The left front wheel of a robotic mower trails freely behind a vertical swivel. This part joins wheel and swivel. In mm, x runs aft and y to the right from the swivel axis, z up from the lawn.
- Two plain bushes of 6 bore guide it. Their outer faces lie at z 87 and 125. It also slides down 6 when the mower is lifted.
- A cap with an M6 thread screws on from the top, with its foot at z 131.
- Wheel: radius 38, 31 wide, centred at (31, 0, 38). Its ball bearings have a 6 bore.
- An M6 lock nut on the outer side (−y) holds the wheel; its outer end lies at y −12.
- On the inner side a stainless washer, 12 across and 1.2 thick, is welded to the finished rod, with its outer face at y 15. The nut clamps the bearings' inner rings and their spacers against it.
- Steady load about 15 N. Hitting a step gives an estimated 125 N aft at the axle.
- Wet grass, never greased.
- Needed: 4,000 a year.

A fork holds a wheel on both sides, but grass wraps round two legs and the wheel is harder to take off. One bent rod can be swivel pin, leg and axle together, with no joint to work loose.

The rod is 5.9 mm stainless, a stock size that runs in 6 mm bushes without machining. Below the lower bush it leans inboard to y 26, which passes the wheel's side with 7.5 mm to spare. It goes down and aft to the axle's height, then turns outward through the wheel. All bends have the same 9 mm radius, so one bending tool does them. The first begins just under the bush, at z 86.4, which keeps the lever short.

A step's 125 N acts 49 mm below that bush. Divided by the rod's section modulus of 20.2 mm³, that gives about 300 MPa. Annealed 304 would stay bent, so the rod must be cold drawn. The washer's weld softens it again at y 16, but there the lever is only 16 mm and the stress about 100 MPa, half of what annealed 304 bears. Both ends are threaded M6: 9 mm for the cap, 10 mm for the nut.

CAD program (CadQuery, mm):

```python
"""Left stem."""

import cadquery as cq

TRAIL = 31
CASTER_R = 38
STEM_D = 5.9  # the stock rod next under 6
STEM_BEND_R = 9
STEM_OFFSET = 26
STEM_KNEE_Z = (81.5, 65)
STEM_TOP_Z = 140
AXLE_END = 13.5


def stem_points(side):
    """Corners of a caster stem's middle line, about its swivel axis; side is the way that its wheel lies."""
    return [(0, 0, STEM_TOP_Z), (0, 0, STEM_KNEE_Z[0]), (0, -side * STEM_OFFSET, STEM_KNEE_Z[1]), (TRAIL, -side * STEM_OFFSET, CASTER_R), (TRAIL, side * AXLE_END, CASTER_R)]


side = -1

middle = cq.Wire.makePolygon([cq.Vector(*p) for p in stem_points(side)]).fillet(STEM_BEND_R)

result = (
    cq.Workplane("XY", origin=(0, 0, STEM_TOP_Z))
    .circle(STEM_D / 2)
    .sweep(middle)
    .faces("%PLANE")
    .edges()
    .chamfer(0.5)
)
```
